In the condenser of a bench chiller, 980 W of heat (670 W from the bath, 310 W from the compressor) must pass from copper tubes into room air at 10 to 35 °C, which a fan draws from front to rear; I need the part that spreads it into the air, 1,500 a year. Twenty tube runs of 7.94 mm are pushed through the 158.6 mm between two end plates and then expanded to 8.2 mm: with the lowest front run as datum, the front row rises in steps of 25 mm, and the rear row starts 21.65 mm further back and 12.5 mm higher, with the same step. From that datum there is room for 15 mm forward, 59 mm back, 15 mm down and 250 mm up, and dust is vacuumed off from the front.

The surface has to give 980 W to air within a small block, so I use 73 thin fins, each 44 × 257.5 mm. Less the tube holes, each side has 10,300 mm², and 146 sides make 1.5 m². That is about 650 W per square metre.

The fins are stamped from 0.15 mm aluminium 3003-H14. At 73 per block and 1,500 blocks a year, about 110,000 fins pay for the tool.

Each hole has a drawn collar that reaches the next fin. Only the last fin goes without: its collars would make the pack 160.6 mm long, 2 mm more than there is between the end plates. The collars set the 2.2 mm pitch without separate spacers, and they give the tube a cylinder to press on instead of a 0.15 mm edge. The holes are stamped at 8.1 mm. At 8.2 mm, the size of the expanded tube, the tube would only touch the collars and not grip them. At 8.1 mm a 7.94 mm tube still slides in with 0.16 mm of play, and its expansion to 8.2 mm stretches each collar by 0.1 mm, so that it grips.

The rear holes sit midway between the front ones in height, so air that passes between two front tubes meets a rear tube. About 11 mm of fin remains from the tube centres to the front and rear edges.

The part in CadQuery (millimetres):

```python
"""Fin pack.

x runs to the rear, y up and z along the tubes, from the first fin's outer face.
The lowest front run, the brief's datum, lies at x = 23.2, y = 34.
"""

import math
import cadquery as cq

FIN_X, FIN_Y, FIN_Z, FIN_SIZE = -84, 12, 24, (44, 257.5)
FIN_T, FIN_PITCH, FINS = 0.15, 2.2, 73
FIN_END = FIN_X + (FINS - 1) * FIN_PITCH + FIN_T
TUBE_PITCH = 25
EXPANDED = 8.2
HOLE = EXPANDED - 0.1  # as stamped; the tube's expansion stretches the collars, so that they grip
COIL = [
    (FIN_Y + 11.2 + k % 2 * TUBE_PITCH * math.cos(math.radians(30)), FIN_Z + 10 + k * TUBE_PITCH / 2)
    for k in range(20)
]


def rod(d, length, places):
    return cq.Workplane("XY").pushPoints(places).circle(d / 2).extrude(length)


fins = (
    cq.Workplane("XY")
    .pushPoints([(FIN_Y, FIN_Z, k * FIN_PITCH) for k in range(FINS)])
    .box(*FIN_SIZE, FIN_T, centered=False)
)

result = (
    fins
    .union(rod(HOLE + 2 * FIN_T, FIN_END - FIN_X, COIL))
    .cut(rod(HOLE, FIN_END - FIN_X, COIL))
)
```
